Design the hub of a 600 mm band-saw wheel that turns at 518 rpm on a fixed vertical axle. Heights are from the wheel's lower face.

- Wheel: 40 mm thick, 110 mm bore, four M10 screws on a 140 mm circle, put in from below through a 5 mm cap.
- Belt pulley on driven wheels: 35 mm wide, 110 mm bore, resting at +65 mm, with four M10 screws from above on the same circle.
- Bearings: two sealed 22208-2RS, 40 × 80 × 28 mm, with 44 mm spacers between them. They go in from below, and the cap clamps them.
- Axle: 50 mm thick above the upper bearing, with a wide head from +117 mm.
- Load: 9.6 kN band pull at the wheel, plus the belts. The outer rings turn with the hub.
- 80 a year.

Both the band and the belts should pull between the bearings, so the bore runs nearly the whole height of the hub. It is 80 mm wide and 99.5 mm deep, 0.5 mm less than the 28 + 44 + 28 mm that go into it. The bearings' middles then lie at 14 and 85.5 mm, with the middles of the wheel and the pulley, at 20 and 82.5 mm, between them. The bore is M7, a light press, because the load travels round the turning outer rings.

The missing 0.5 mm lets the cap clamp those rings. Each bearing may be up to 0.12 mm narrow, which in a bore of the full 100 mm would leave the stack up to 0.24 mm short of the cap. From 99.5 mm even the shortest stack, 99.76 mm, stands out by 0.26 mm. Both spacers are then ground to one length, at which the lower outer ring stands 0.05 to 0.1 mm proud of the wheel's lower face or the hub's, whichever is lower.

Above the bore a lip closes in to 72 mm. It holds the upper ring and clears the 50 mm axle by 11 mm. The axle's designer is asked to put the shoulder that meets the upper bearing at 99.5 mm too, down from 100 mm, so that the wheel keeps its height. The hub ends at 110 mm, 7 mm under the axle's head.

Outside, a 170 mm flange from 40 to 65 mm separates two 110 mm spigots, which centre wheel and pulley. Eight M10 threads through the flange serve them in turn, four from each side. The hub is turned from C45 bar.

The part in FreeCAD (millimetres):

```python
"""Wheel hub. The bore is M7 for the outer rings of two 22208-2RS, which turn with it."""

import math
import FreeCAD as App
import Part
from FreeCAD import Vector

WHEEL_T = 40
HUB_D, HUB_LONG, HUB_FLANGE, HUB_FLANGE_T, HUB_CIRCLE, HUB_DEPTH, HUB_LIP = 110, 110, 170, 25, 140, 99.5, 72  # the bearings and spacers stand out of this depth; the spacers are ground to fit
BEARING = (40, 80, 28)  # 22208-2RS


def circle(d, count, start=0, x=0, y=0):
    """The places on a bolt circle."""
    turns = [math.radians(start + 360 * k / count) for k in range(count)]
    return [(x + d / 2 * math.cos(t), y + d / 2 * math.sin(t)) for t in turns]


def turned(profile):
    """A body of revolution about Z from (radius, z) corners."""
    points = [Vector(r, 0, z) for r, z in profile]
    face = Part.Face(Part.makePolygon(points + points[:1]))
    return face.revolve(Vector(0, 0, 0), Vector(0, 0, 1), 360)


def bores(piece, d, places, z0, z1):
    """Cuts holes along Z in the piece."""
    return piece.cut([Part.makeCylinder(d / 2, z1 - z0, Vector(x, y, z0)) for x, y in places])


HUB_R = HUB_D / 2 - 0.03
HUB_LOWER = [(HUB_R - 1, 0), (HUB_R, 1), (HUB_R, WHEEL_T), (HUB_FLANGE / 2, WHEEL_T)]
HUB_UPPER = [(HUB_FLANGE / 2, WHEEL_T + HUB_FLANGE_T), (HUB_R, WHEEL_T + HUB_FLANGE_T), (HUB_R, HUB_LONG - 1), (HUB_R - 1, HUB_LONG)]
HUB_BORE = [(BEARING[1] / 2 + 1, 0), (BEARING[1] / 2, 1), (BEARING[1] / 2, HUB_DEPTH), (HUB_LIP / 2, HUB_DEPTH), (HUB_LIP / 2, HUB_LONG)]

hub = turned(HUB_LOWER + HUB_UPPER + HUB_BORE[::-1])
hub = bores(hub, 10, circle(HUB_CIRCLE, 8), WHEEL_T, WHEEL_T + HUB_FLANGE_T)

result = hub
Part.show(result)
```
